- A spring-driven latch wedges a drone's arm tight on a 4° slope. This piece takes up the machining spread, so that the latch comes to rest 0.2 to 0.5 mm before its end stop.
- It lies between the latch's flat underside and a hard steel plate. The gap to fill is nominally 0.2 mm, and between 0.1 and 0.5 mm from one hinge to the next.
- Datum: the M2.5 screw that holds the plate. The plate is 19 mm wide and runs from 2.8 mm outward of the screw to 6.4 mm inward.
- The latch's stem, 6 mm wide, comes down through this level from 2.9 mm inward of the screw. Right under the latch's underside, the stem's outward face is hollowed to a radius of 1.6 mm, which clears the edges of shim and plate.
- Load: 1.9 kN, squeezed straight through.
- It may be changed later to take up wear. Outdoors, damp.
- Six per frame, 1200 a year.

How finely the thickness must be graded follows from the slope. A change of 0.02 mm moves the latch by 0.02 / tan 4° = 0.29 mm, which just fits the 0.3 mm window. The shims are therefore stocked from 0.1 to 0.5 mm in steps of 0.02, and the fitter picks one. The sheet's own tolerance isn't covered by this: one sheet 0.01 mm off can open a step to 0.03 mm, which is 0.43 mm at the latch. Where no shim brings the latch into the window, the fitter rubs the next thicker one down on fine abrasive paper until it does. The nominal piece is 0.2 mm.

Hard 301 stainless bears the squeeze and resists rust, and thin sheet is laser-cut without tooling. Tumbling takes off the burr, which would otherwise add to the thickness.

The outline follows the steel plate, 19 × 9.2 mm, so the load passes through full support. Two legs straddle the stem with 0.2 mm at each side. This keeps the shim square with a single screw, which passes a 2.7 mm hole. The corners are rounded by 0.5 and 1 mm.

The model, in CadQuery:

```python
"""Catch shim. x runs outward, and the screw is at x = -18.6, not at the origin; the face on the steel plate is at z = 0."""

import cadquery as cq

M25_CLEAR = 2.7
EAR_W = 19
HORN_X = -23.5
HORN_T = 4
HORN_W = 6
STEM_TO = HORN_X + HORN_T / 2
CATCH_FRONT = -15.8
CATCH_BACK = -25
CATCH_PLAY = 0.2
CATCH_SCREW_X = -18.6
SHIM_T = 0.2  # chosen from 0.1 to 0.5, in steps of 0.02, so that the latch comes to rest 0.2 to 0.5 before its end stop

thickness = SHIM_T

leg = HORN_W / 2 + CATCH_PLAY
side = [(CATCH_FRONT, EAR_W / 2), (CATCH_BACK, EAR_W / 2), (CATCH_BACK, leg), (STEM_TO, leg)]
plan = side + [(x, -y) for x, y in reversed(side)]
blank = (
    cq.Workplane("XY")
    .polyline(plan)
    .close()
    .extrude(thickness)
    .edges("|Z")
    .edges("not <X")
    .fillet(0.5)
    .edges("|Z")
    .edges("<X")
    .fillet(1)
    .faces(">Z")
    .workplane(origin=(CATCH_SCREW_X, 0, 0))
    .hole(M25_CLEAR)
)

result = blank
```
